Close the underside of a chess tray and give it something to stand on. Origin: middle of the field at table height; y toward the robot.

The tray is open below, 316 x 203 mm inside with R10 corners. Its stiffening ribs end at z = 2.8. Fourteen screw bosses end at z = 4.5: at x = ±109, y = -95; ±151, -93; ±150, -15; ±150, 93; ±135, 40; and ±80, ±97.3. The last four belong to the playing board and pass freely through the tray; their screws hold the board down. Eight rubber pads, 10 mm round and 1 mm thick, go underneath, at x = ±135, y = -92 and 88; ±45, -88; and ±50, 80. The four inner ones lie under ribs.

The robot's two steel tongues, 18 mm wide, slide in from the rear at x = ±30, z = 1 to 4, as far as y = 57, and may arrive 2.5 mm off. From there each is bent up by 18° into a toe that ends at y = 42.8. The toes hook over ledges of the tray that are 25.8 mm wide, lie between y = 39.2 and 51.7, and reach down to z = 1.

When somebody leans on the robot, the front pads carry up to 40 N. Quantity: 20,000 a year.

The tray's ribs already do the bending work, so this piece only has to pass their load to the pads and shut the box. A 1.8 mm ABS plate, from z = 1 to 2.8, touches the ribs and does both. It measures 315.4 x 202.4 mm, 0.3 mm inside the tray's walls.

A thin moulding this long won't stay flat by itself; fourteen screws pull it against the tray. At each a cup rises to z = 4.5 and sinks the screw's head in a 4.8 mm well over 1.5 mm of plastic. The heads so stay above the plate's underside and off the table.

Two notches from the rear edge let the tongues in. They are 23 mm wide, which gives the 2.5 mm of search on either side. Each runs into a 26.6 mm wide window that clears its ledge by 0.4 mm. All openings and cups lie along the mould's opening, so there are no slides.

The part in CadQuery (millimetres):

```python
"""Tray bottom."""

import math
import cadquery as cq

WALL = 2.0  # housings
RIB = 1.1
DRAFT = 1.5
PLAY = 0.2  # between mouldings
CLEAR = 2.6
WELL, SEAT = 4.8, 1.5  # recess for a screw's head, and the floor under it
CUP = WELL + 2 * 1.3
PAD = 1.0  # rubber feet
BASE_THICK = 3
BASE_TOP = PAD + BASE_THICK
DOCK_X, DOCK_WIDTH, DOCK_END = 30, 18, -108  # two tongues of the base plate reach under the tray and carry the robot's own front pads
DOCK_FIND = 2.5  # how far off the tray may be put down
TOE_ANGLE = 18
TOE_BEND = 3
FIELD_Y = -165
TRAY = (320, 207)
TRAY_CORNER = 12
TRAY_FLOOR = 1.8
BOARD_SCREWS = (80, 97.3)
TRAY_SCREWS = ((109, -95), (151, -93), (150, -15), (150, 93), (135, 40))
LEDGE, LEDGE_NOSE = (DOCK_WIDTH + 3, 10.5, 2.5), 1.2  # width, length and thickness; it slopes to its nose as the toe does
DOCK_RIBS = DOCK_WIDTH + 6.5


def run(height, angle=DRAFT):
    """How far a face with that draft leans over that height."""
    return abs(height) * math.tan(math.radians(angle))


def both(x, y):
    return [(-x, y), (x, y)]


def four(x, y):
    return both(x, -y) + both(x, y)


def slab(width, height, radius, z0, z1, at=(0, 0), draft=0.0):
    """A rounded rectangle at z0, extruded to z1; it narrows by the draft."""
    plane = cq.Plane((*at, z0), (1, 0, 0), (0, 0, math.copysign(1, z1 - z0)))
    outline = cq.Sketch().rect(width, height).vertices().fillet(radius)
    return cq.Workplane(plane).placeSketch(outline).extrude(abs(z1 - z0), taper=draft)


TRAY_SEAT = PAD + 2 + SEAT
TRAY_BOSSES = [at for x, y in TRAY_SCREWS for at in both(x, y)]
DOCK_SHOULDER = BASE_TOP + PLAY
LEDGE_SLOPE = math.tan(math.radians(TOE_ANGLE))
LEDGE_Y = DOCK_END - FIELD_Y - run(BASE_THICK + TOE_BEND, TOE_ANGLE / 2) - (LEDGE_NOSE + PLAY) / LEDGE_SLOPE  # its nose
LEDGE_BOX = (DOCK_RIBS + RIB + 0.2, LEDGE[1] + WALL)

inset = WALL + PLAY + 0.1
bottom = slab(TRAY[0] - 2 * inset, TRAY[1] - 2 * inset, TRAY_CORNER - inset, PAD + TRAY_FLOOR, PAD, draft=1)

# dock notches
length = TRAY[1] / 2 - (DOCK_END - FIELD_Y) + DOCK_FIND
for at in both(DOCK_X, TRAY[1] / 2):
    bottom = bottom.cut(slab(DOCK_WIDTH + 2 * DOCK_FIND, 2 * length, 3, 0, DOCK_SHOULDER, at, DRAFT))

# clear the ledges
for at in both(DOCK_X, LEDGE_Y):
    bottom = bottom.cut(
        slab(LEDGE_BOX[0] + 4 * PLAY, 2 * LEDGE_BOX[1] + 4 * PLAY, 2 * PLAY, PAD + TRAY_FLOOR, 0, at, -DRAFT)
    )

# bosses that rise from the floor, and the wells under them that take the screws' heads
screws = TRAY_BOSSES + four(*BOARD_SCREWS)
cups = (
    cq.Workplane("XY", origin=(0, 0, PAD + 0.5))
    .pushPoints(screws)
    .circle(CUP / 2 + run(TRAY_SEAT - PAD, 1))
    .extrude(TRAY_SEAT - PAD - 0.5, taper=1)
)
well_depth = TRAY_SEAT - SEAT - PAD
wells = (
    cq.Workplane("XY", origin=(0, 0, PAD))
    .pushPoints(screws)
    .circle(WELL / 2 + run(well_depth, 1))
    .extrude(well_depth, taper=1)
)
holes = (
    cq.Workplane("XY", origin=(0, 0, PAD))
    .pushPoints(screws)
    .circle(CLEAR / 2)
    .extrude(TRAY_SEAT - PAD + 1)
)
bottom = bottom.union(cups).cut(wells).cut(holes)

result = bottom
```
